Inside a drone's hub, this part backs the plastic canopy where a receiver mast is screwed on, so that the thin wall doesn't carry the mast alone. Heights count from the arm's axis and distances from the hub's centre along that arm. The hub's top plate has its upper face at 22 mm and ends at 158. Two M4 screws enter the arm from above at 127 and 149, 18 mm to the right of the axis, and can be shared. The canopy's inner face is at 162.6 mm at height 0 and leans inward by 2 degrees. The mast's two M3 screws enter it at height 34, 14 and 30 mm to the right. A rubber collar on the arm starts at 159.5 and reaches a height of 24. The mast's load is about 0.1 N m. Yearly number: 2,000.

An angle does this job: a foot on the plate and an upright behind the canopy. The wall leans by 2 degrees, so a standard right angle would touch it along one edge only. I have the lean extruded into a 6063-T6 section and saw it to 28 mm, wide enough for both mast screws.

The foot is 4 mm thick and uses the two arm screws, so the plate needs no extra holes; those screws are simply 4 mm longer. The upright is 6 mm thick, which gives the M3 screws twice their diameter in thread. It ends at a height of 40 mm, 6 mm above them.

The heel is cut back. It stays inside 159 mm up to a height of 24.5 and only then steps out to the canopy, so it clears the rubber collar by 0.5 mm. The cut runs the whole length and is part of the section. Only the four holes are machined.

The model, in FreeCAD:

```python
"""Mast bracket."""

import math
import FreeCAD as App
import Part
from FreeCAD import Vector

CLEAR = {3: 3.4, 4: 4.5}
ROOT_H = 40
ROOT_RIB_Y = 18
ROOT_SCREWS = [(x, s * ROOT_RIB_Y) for x in (105, 127, 149) for s in (1, -1)]
COLLAR_T = 4
PLATE_R = 158
PLATE_T = 2
PLATE_OUT = ROOT_H / 2 + PLATE_T
SHELL_R = 165
SHELL_WALL = 2.4
SHELL_DRAFT = 2
MAST_Y = -22
MAST_Z = 34
MAST_SCREW_Y = 8
MAST_BRACKET_W, MAST_BRACKET_X, MAST_BRACKET_TOP, MAST_BRACKET_T = 28, 121, 40, (4, 6)
UP = Vector(0, 0, 1)


def sin(angle):
    return math.sin(math.radians(angle))


def cos(angle):
    return math.cos(math.radians(angle))


def tan(angle):
    return math.tan(math.radians(angle))


def hole(at, along, d, depth):
    return Part.makeCylinder(d / 2, depth + 0.5, at - along * 0.5, along)


MAST_SPOTS = [(x, y) for x, y in ROOT_SCREWS if x > MAST_BRACKET_X and y < 0]
MAST_SEAT = Vector(SHELL_R - MAST_Z * tan(SHELL_DRAFT), MAST_Y, MAST_Z)
INWARD = Vector(-cos(SHELL_DRAFT), 0, -sin(SHELL_DRAFT))


def mast_bracket_section():
    """An angle that follows the canopy's draft, with its heel cut back for the root collar."""
    (foot, upright), top, heel = MAST_BRACKET_T, MAST_BRACKET_TOP, ROOT_H / 2 + COLLAR_T + 0.5

    def skirt(z, inward=0):
        return SHELL_R - z * tan(SHELL_DRAFT) - (SHELL_WALL + inward) / cos(SHELL_DRAFT), z

    knee = skirt(PLATE_OUT + foot + 2, upright)
    return [(MAST_BRACKET_X, PLATE_OUT), (PLATE_R, PLATE_OUT), (PLATE_R + 1, heel), skirt(heel), skirt(top), skirt(top, upright), knee,
            (knee[0] - 2, PLATE_OUT + foot), (MAST_BRACKET_X, PLATE_OUT + foot)]


MAST_BRACKET_HOLES = [*[hole(Vector(x, y, PLATE_OUT), UP, CLEAR[4], MAST_BRACKET_T[0] + 1) for x, y in MAST_SPOTS],
                      *[hole(MAST_SEAT + Vector(0, s * MAST_SCREW_Y, 0) + INWARD * SHELL_WALL, INWARD, 3, MAST_BRACKET_T[1] + 1.5) for s in (1, -1)]]

points = [Vector(x, MAST_Y - MAST_BRACKET_W / 2, z) for x, z in mast_bracket_section()]
section = Part.Face(Part.makePolygon(points + points[:1]))
bracket = section.extrude(Vector(0, MAST_BRACKET_W, 0))

result = bracket.cut(MAST_BRACKET_HOLES)
Part.show(result)
```
